A wearer with one free hand pulls this plunger to unlock his artificial elbow, and it must then stay out by itself until he pushes it back. Measured forward from the lock lever's 5 mm round head at rest, it slides 5 mm in a guide 7.6 mm wide and 11.1 mm high that ends at 34.5 mm; a spring of 8.2 mm inner diameter presses it back from 29.5 mm with 4 to 6 N, and beyond an 8.1 mm bore an M3 pull knob seats on it at 47.5 mm. The lever is 3.4 mm thick and swings as it is drawn. The guide's floor has a ridge from 27.7 to 28.5 mm, whose flanks slope 35 degrees behind and 55 in front, with a trough 3.9 mm across and 1.5 mm deep on each side; pulls reach 30 N, and 40 plungers are made a year.

The catch that holds it out can be part of the piece, so it is printed in PETG with a springy leaf along its underside. It lies on its side on the bed, and the leaf bends along the layers.

The body is 7 by 10.5 mm, with 0.3 mm of play a side. An eight-sided nose, 7 mm across flats, passes through the spring and holds an M3 insert for the knob. A slot 5.2 mm wide takes the lever's head, and flares at its lower end where the lever leans.

The leaf is 2 mm thick, with a bump 1.3 mm high about 18 mm from its root. Once the plunger has risen to the top of its play, riding over the ridge bends the leaf by 0.7 mm, with 0.65 percent strain and about 3 N. The bump's leading flank slopes 35 degrees, so it goes over easily. The other slopes 55 degrees and, at a friction of 0.2, resists with about 8 N. That is not far above the spring's 6 N, which keeps the leaf bent for as long as the lock is open, and PETG slackens under a lasting load. So the hold has to be tested over a whole day, not only at the first click.

CAD program (CadQuery, mm):

```python
"""Plunger. The lock spring pushes it back, and its slot works the lock lever. Pulled right out, its leaf clicks over a ridge and keeps the lock open
until the knob is pushed, so that the wearer's one hand is free to move the forearm.
The origin lies 17 mm forward of the middle of the lever's head at rest; x points backward and z up."""

import math
import cadquery as cq

GAP = 0.3  # sliding clearance of prints, a side
LOCK_T = 3.42
LOCK_Y = LOCK_T / 2 + 0.25
LEVER_X = 17
LEVER_HEAD = 5
PLUNGER_W = 7
PLUNGER_H = 10.5
PLUNGER_X = (-12.5, 22)
NOSE_X = -30.5
LEAF_X = (-9.7, 10.5)
LEAF_T = 2
LEAF_SLIT = 1.5
BUMP_X = (-7.7, -7.3)
BUMP_H = 1.3
DETENT_IN = 35
DETENT_HOLD = 55
LEAF_Z = LEAF_T - PLUNGER_H / 2
INSERTS = {3: 4, 4: 6, 5: 6}  # heat-set inserts: length; the hole is d + 1


def tan(angle):
    return math.tan(math.radians(angle))


def insert_hole(body, d, deeper=2):
    """The seat of a heat-set insert in the workplane, with room for the screw's tip."""
    depth = INSERTS[d]
    return body.cboreHole(d + 0.4, d + 1, depth, depth + deeper)


side, half, slot = PLUNGER_W / 2, PLUNGER_H / 2, LEVER_HEAD / 2 + 0.1
tip, root = LEAF_X

body = cq.Workplane("XY", origin=(PLUNGER_X[0], 0, 0)).box(
    PLUNGER_X[1] - PLUNGER_X[0], PLUNGER_W, PLUNGER_H, centered=(False, True, True)
)
nose = (
    cq.Workplane("YZ", origin=(NOSE_X, 0, 0))
    .rect(PLUNGER_W, PLUNGER_W)
    .extrude(PLUNGER_X[0] - NOSE_X)
    .edges("|X")
    .chamfer(side * (1 - tan(22.5)))
)
lever_slot = (
    cq.Workplane("XZ", origin=(LEVER_X, 0, 0))
    .polyline([(-slot - 0.6, -half), (slot + 0.6, -half), (slot, -2), (slot, half), (-slot, half), (-slot, -2)])
    .close()
    .extrude(LOCK_Y, both=True)
)
free = (
    cq.Workplane("XZ")
    .polyline([
        (tip - 1, -half),
        (tip, -half),
        (tip, LEAF_Z),
        (root, LEAF_Z),
        (root, LEAF_Z + LEAF_SLIT),
        (tip - 1, LEAF_Z + LEAF_SLIT),
    ])
    .close()
    .extrude(side, both=True)
    .edges("|Y and >X")
    .fillet(0.6)
)
bump = (
    cq.Workplane("XZ")
    .polyline([
        (BUMP_X[0] - BUMP_H / tan(DETENT_IN), -half),
        (BUMP_X[0], -half - BUMP_H),
        (BUMP_X[1], -half - BUMP_H),
        (BUMP_X[1] + BUMP_H / tan(DETENT_HOLD), -half),
    ])
    .close()
    .extrude(LOCK_Y - GAP, both=True)
)

plunger = body.union(nose).cut(lever_slot).cut(free).union(bump)
result = insert_hole(plunger.faces("<X").workplane(origin=(0, 0, 0)), 3)
```
